Please design the piece that joins an air gripper's body to a small robot's wrist. Heights are from the flange face, on the wrist axis.

- Flange ISO 9409-1-31.5-4-M5: a 40 mm h8 disc, four M5 threads on a 31.5 mm circle at 45° to the jaws' travel, and a 5 mm dowel on the same circle, in line with the travel.
- Gripper body: a bar 28 mm wide and 155 mm long, from 14 to 38 mm up. Jaws sweep across its front face, so stay below that.
- One long side of the bar has two M4 threads, 22 mm either side of the axis and 20.5 mm up, with 6 mm seats for sleeves.

Screws are tightened to 5 N m (M5) and 2 N m (M4). Gripper and load weigh 1.3 kg and see 1 g of acceleration, indoors at 5 to 40 °C. We build 200 a year.

The loads are light and the numbers small, so I print this in PETG, flange side down at 35% infill, and machine only the faces that seat, centre or are clamped.

A 40 mm recess, 3 mm deep, centres on the flange. The whole piece is 40 mm long, so its cheeks end 37 mm above the flange face, 1 mm short of the jaws. The cradle is 28.3 mm wide: the body is drawn against one cheek, and the 0.3 mm gap at the other keeps it from jamming.

PETG creeps under a tight screw. All the screw holes are therefore sized for collared steel sleeves: 8 mm through a 7.6 mm floor at the flange, and 5.97 mm through a 4 mm floor at the cheek. Counterbores sink the M5 heads below the body. The dowel's hole is blind, so the flange holds the pin captive.

The model, in CadQuery:

```python
"""Wrist adapter.

X runs along the jaws' travel, Z out of the flange. z = 0 is the adapter's rim, so the flange face lies at z = 3.
"""

import math
import cadquery as cq

LEAD = 0.3  # lead-in chamfers
COUNTERBORE = {2.5: 4.8, 3: 6.2, 4: 9.5, 5: 12.5}  # M4 and M5 for a sleeve's collar
SLEEVE_HOLE, SLEEVE_GRIP = 5.97, 4  # hole and floor of a printed piece
FLANGE_SLEEVE_HOLE, FLANGE_GRIP = 8, 7.6
ADAPTER_D, ADAPTER_L, ADAPTER_FLOOR = 74, 40, 17
CRADLE_PLAY = 0.3
PILOT_D, PILOT_DEPTH, FLANGE_PCD = 40, 3, 31.5  # arm flange ISO 9409-1-31.5-4-M5, bored H7 for its h8 spigot
FLANGE_SCREW_Z = PILOT_DEPTH + FLANGE_GRIP
FLANGE_DOWEL_HOLE = 4.97
FLANGE_DOWEL_DEPTH = 8  # a blind hole, so that the pin is captive against the flange
HOUSING_W = 28
MOUNT_X, MOUNT_Z = 22, 6.5  # M4 in the body's long side at -Y; the height is from the cradle's floor
PRINT_EDGE = 0.5
FLANGE_SCREWS = [(x * FLANGE_PCD / math.sqrt(8), y * FLANGE_PCD / math.sqrt(8)) for x in (-1, 1) for y in (-1, 1)]
MOUNT_SCREWS = [-MOUNT_X, MOUNT_X]

adapter = cq.Workplane("XY").circle(ADAPTER_D / 2).extrude(ADAPTER_L).edges("%CIRCLE").chamfer(PRINT_EDGE)

# Cradle for the gripper body, which is drawn against the cheek at -Y
low, high = -HOUSING_W / 2, HOUSING_W / 2 + CRADLE_PLAY
mouth = ADAPTER_L - PRINT_EDGE
cradle = (
    cq.Workplane("YZ")
    .polyline([(low, ADAPTER_FLOOR), (high, ADAPTER_FLOOR), (high, mouth), (high + PRINT_EDGE, ADAPTER_L),
               (low - PRINT_EDGE, ADAPTER_L), (low, mouth)])
    .close()
    .extrude(ADAPTER_D, both=True)
)
adapter = adapter.cut(cradle)

pilot = cq.Workplane("XY").circle(PILOT_D / 2).extrude(PILOT_DEPTH)
adapter = adapter.cut(pilot).faces("<Z").edges(cq.selectors.RadiusNthSelector(0)).chamfer(PRINT_EDGE)

flange_face = cq.Plane(origin=(FLANGE_PCD / 2, 0, PILOT_DEPTH), xDir=(1, 0, 0), normal=(0, 0, -1))
adapter = (
    adapter.copyWorkplane(cq.Workplane(flange_face))
    .cskHole(FLANGE_DOWEL_HOLE, FLANGE_DOWEL_HOLE + 2 * LEAD, 90, depth=FLANGE_DOWEL_DEPTH)
)

adapter = (
    adapter.copyWorkplane(cq.Workplane("XY", origin=(0, 0, ADAPTER_L)))
    .pushPoints(FLANGE_SCREWS)
    .cboreHole(FLANGE_SLEEVE_HOLE, COUNTERBORE[5], ADAPTER_L - FLANGE_SCREW_Z)
)

cheek = ADAPTER_D / 2 + low
adapter = (
    adapter.copyWorkplane(cq.Workplane("XZ", origin=(0, -ADAPTER_D / 2, ADAPTER_FLOOR + MOUNT_Z)))
    .pushPoints([(x, 0) for x in MOUNT_SCREWS])
    .cboreHole(SLEEVE_HOLE, COUNTERBORE[4], cheek - SLEEVE_GRIP, depth=cheek)
)

result = adapter
```
